In a pipette controller's grip, a frame joins a motor to the diaphragm pump that it drives at 5,000 rpm. From the motor's face and axis, the motor (20.1 mm across, 15.1 mm over its front and rear flats, a boss 6.1 mm across and 1.6 mm high on its face, two M2 holes 12 mm apart) stands above, a crank of 6.2 mm swing radius turns down to 8 mm below, and the rod's eye starts 2.95 mm below; the diaphragm, with a 19.6 mm rim, 1.5 mm thick, and a 16 mm working area, lies 14 mm ahead and 5 mm below, loads the frame with 4.4 N and is covered by plates with screw holes at 19 x 18 mm, whose four 2.2 mm tapping screws reach 5.5 mm into the frame. Silicone pads 2 mm thick on housing walls 27 mm apart hold it softly, two 2.6 mm sockets on the left lie 0.5 mm ahead and 2.8 and 9.4 mm below, and 10,000 frames are made a year.

Motor, crank and diaphragm must keep their places to each other, so one ABS moulding holds all three. The pads leave 23 mm between them. A width of 23.5 mm squeezes each by 0.25 mm.

The motor sits 11.5 mm deep in a pocket with 1.5 mm side walls, on a 2 mm floor. Its screws are countersunk, because the rod's eye passes only 0.95 mm below that floor. Ahead of the motor the plastic would be 6.25 mm thick and would sink, so a 2.8 mm slot cores it.

The front wall is 3 mm thick. A recess 20 mm wide and 1.2 mm deep squeezes the diaphragm's rim by 0.3 mm, and a 16 mm opening lets the diaphragm and rod move. Solid corner bosses give the plates' screws pilot holes 6.2 mm deep. The foot reaches further down at the front only, where the lower screws need it. Two 2.4 mm pegs locate the frame in the housing.

The part in CadQuery (millimetres):

```python
"""Pump frame."""

import math

import cadquery as cq

DRAFT = 1
RIB_DRAFT = 0.6
MOTOR_D = 20.1
MOTOR_FLATS = 15.1
MOTOR_HOLES = 12
MOTOR_WALL, FRONT_WALL, SINK_D = 2, 3, 3.8
PUMP_W, PUMP_TOP, PUMP_FOOT, PUMP_FACE, PUMP_WALL, ROD_Y = 23.5, 11.5, -13.5, -14, 1.5, -5
HEAD = cq.Plane((PUMP_FACE, ROD_Y, 0), (0, 1, 0), (1, 0, 0))  # looks into the frame
HEAD_L = 24
HEAD_SCREWS = (19, 18)
HEAD_PILOT, STROKE_ROOM, WINDOW_D, WINDOW_Y = 1.75, 4.4, 9, -6.5
RIM_D = 20
RIM_SEAT = 1.2
CHAMBER_D = 16
PEGS = [(-0.5, -2.8), (-0.5, -9.4)]
PEG_D = 2.4


def flatted(plane, d, flats, more=0.0):
    """A circle with two flats."""
    r, x = d / 2 + more, flats / 2 + more
    y = math.sqrt(r**2 - x**2)
    return (
        plane.moveTo(x, -y)
        .lineTo(x, y)
        .threePointArc((0, r), (-x, y))
        .lineTo(-x, -y)
        .threePointArc((0, -r), (x, -y))
        .close()
    )


def frame_hollow():
    r = PUMP_W / 2 - PUMP_WALL
    front = PUMP_FACE + FRONT_WALL
    # the screws' bosses stay
    boss_x, boss_y, boss_r = PUMP_FACE + 13 / 2, PUMP_W / 2 - 9.4 / 2, 1.5
    return (
        cq.Workplane(cq.Plane((0, foot, 0), (1, 0, 0), (0, 1, 0)))
        .moveTo(0, -r)
        .threePointArc((r, 0), (0, r))
        .lineTo(boss_x, r)
        .lineTo(boss_x, boss_y + boss_r)
        .tangentArcPoint((boss_x - boss_r, boss_y), relative=False)
        .lineTo(front, boss_y)
        .lineTo(front, -boss_y)
        .lineTo(boss_x - boss_r, -boss_y)
        .tangentArcPoint((boss_x, -boss_y - boss_r), relative=False)
        .lineTo(boss_x, -r)
        .close()
        .extrude(-foot - MOTOR_WALL, taper=RIB_DRAFT)
    )


def crank_window():
    return (
        cq.Workplane("XY", origin=(PUMP_W / 2, WINDOW_Y, 0))
        .polyline([(-4, 0), (1, 0), (1, WINDOW_D / 2), (-4, WINDOW_D / 2 - 0.1)])
        .close()
        .revolve(360, (0, 0), (1, 0))
    )


foot, toe = ROD_Y - HEAD_L / 2, PUMP_FACE + 6
frame = (
    cq.Workplane("XZ", origin=(0, PUMP_TOP, 0))
    .moveTo(0, -PUMP_W / 2)
    .threePointArc((PUMP_W / 2, 0), (0, PUMP_W / 2))
    .lineTo(PUMP_FACE, PUMP_W / 2)
    .lineTo(PUMP_FACE, -PUMP_W / 2)
    .close()
    .extrude(PUMP_TOP - foot)
)
frame = frame.cut(
    cq.Workplane("XY")
    .box(30, 10, 2 * PUMP_W)
    .edges("|Z")
    .fillet(3)
    .translate((toe + 15, PUMP_FOOT - 5, 0))
)
frame = frame.cut(
    flatted(cq.Workplane("XZ", origin=(0, PUMP_TOP, 0)), MOTOR_D, MOTOR_FLATS, 0.2)
    .extrude(PUMP_TOP, taper=RIB_DRAFT)
)
frame = frame.cut(
    cq.Workplane("XZ", origin=(PUMP_FACE + 3.5, PUMP_TOP, 0))
    .placeSketch(cq.Sketch().rect(2.8, 14).vertices().fillet(1))
    .extrude(PUMP_TOP, taper=RIB_DRAFT)
)
frame = frame.cut(frame_hollow())
frame = (
    frame.copyWorkplane(cq.Workplane("XZ", origin=(0, -MOTOR_WALL, 0)))
    .pushPoints([(0, 0)])
    .hole(2 * 3.1, MOTOR_WALL)
    .pushPoints([(0, -MOTOR_HOLES / 2), (0, MOTOR_HOLES / 2)])
    .cskHole(2 * 1.1, SINK_D, 90, MOTOR_WALL)
)
for d, deep, taper in ((RIM_D, RIM_SEAT, 0), (CHAMBER_D, STROKE_ROOM, DRAFT)):
    frame = frame.cut(cq.Workplane(HEAD).circle(d / 2).extrude(deep, taper=taper))
frame = frame.cut(
    cq.Workplane(HEAD).rarray(*HEAD_SCREWS, 2, 2).circle(HEAD_PILOT / 2).extrude(6.2)
)
frame = frame.cut(crank_window())
frame = frame.union(
    cq.Workplane("XY", origin=(0, 0, PUMP_W / 2 - 0.5))
    .pushPoints(PEGS)
    .circle(PEG_D / 2)
    .extrude(2)
)

result = frame
```
